- Its head is the pressing face of a spring-loaded latch: it bears on a hardened 8 mm cross pin, with up to 3.8 kN.
- Behind the head stand disc springs, 14 outside, 6.4 bore and 9.8 high when loaded, then a 0.5 mm shim. Their front face is 3 mm from the cross pin's surface.
- An M4 sleeve nut comes from the far side and holds the stack together when the latch is open.
- Screw, springs and shim are slid in sideways as one, so nothing may stand out past the shim.
- A fixed land lies 5.2 mm from the screw's axis and can be used against turning.
- Exposed to rain; can't be greased reliably.
- 600 a year.

A round pin on a flat face touches along a line. With 3.8 kN over 12 mm the contact pressure is about 1,660 MPa, which would dent a standard soft stainless screw, and the latch would lose its pull. I turn this one from 420 stainless and harden it to 46 HRC, which also stands the rain without grease.

The head is 12 mm across and 3 mm thick, filling the space between pin and springs. Two flats 10 mm apart are milled on it. One lies 0.2 mm from the land, so the screw can't turn while the nut is tightened.

The shank is 9.5 mm long and ends inside the springs, so the stack slides in from the side. Its M4 thread stops 1.5 mm short of the head. When the latch is shut the springs push straight on the head, and the thread carries none of the pull.

CAD program (OpenSCAD, mm):

```openscad
// Hook screw.

$fn = 96;
eps = 0.01;

PLUNGER = [12, 3];
PLUNGER_FLATS = 10;

PLUNGER_L = 9.5; // it ends inside the springs, so that both go in from the side
PLUNGER_PROFILE = [
    [1.5, PLUNGER_L],
    [2, PLUNGER_L - 0.5],
    [2, 0],
    [PLUNGER[0] / 2, 0],
    [PLUNGER[0] / 2, -PLUNGER[1]]
];

// Revolves a profile of [radius, z] about z.
module turned(profile) {
    rotate_extrude() polygon(profile);
}

module spanner_flats(across, zs) {
    for (side = [0, 1])
        mirror([0, side, 0])
            translate([-across, across / 2, zs[0] - eps])
                cube([2 * across, across / 2, zs[1] - zs[0] + 2 * eps]);
}

difference() {
    turned(concat([[0, PLUNGER_L]], PLUNGER_PROFILE, [[0, -PLUNGER[1]]]));
    spanner_flats(PLUNGER_FLATS, [-PLUNGER[1], 0]);
}
```
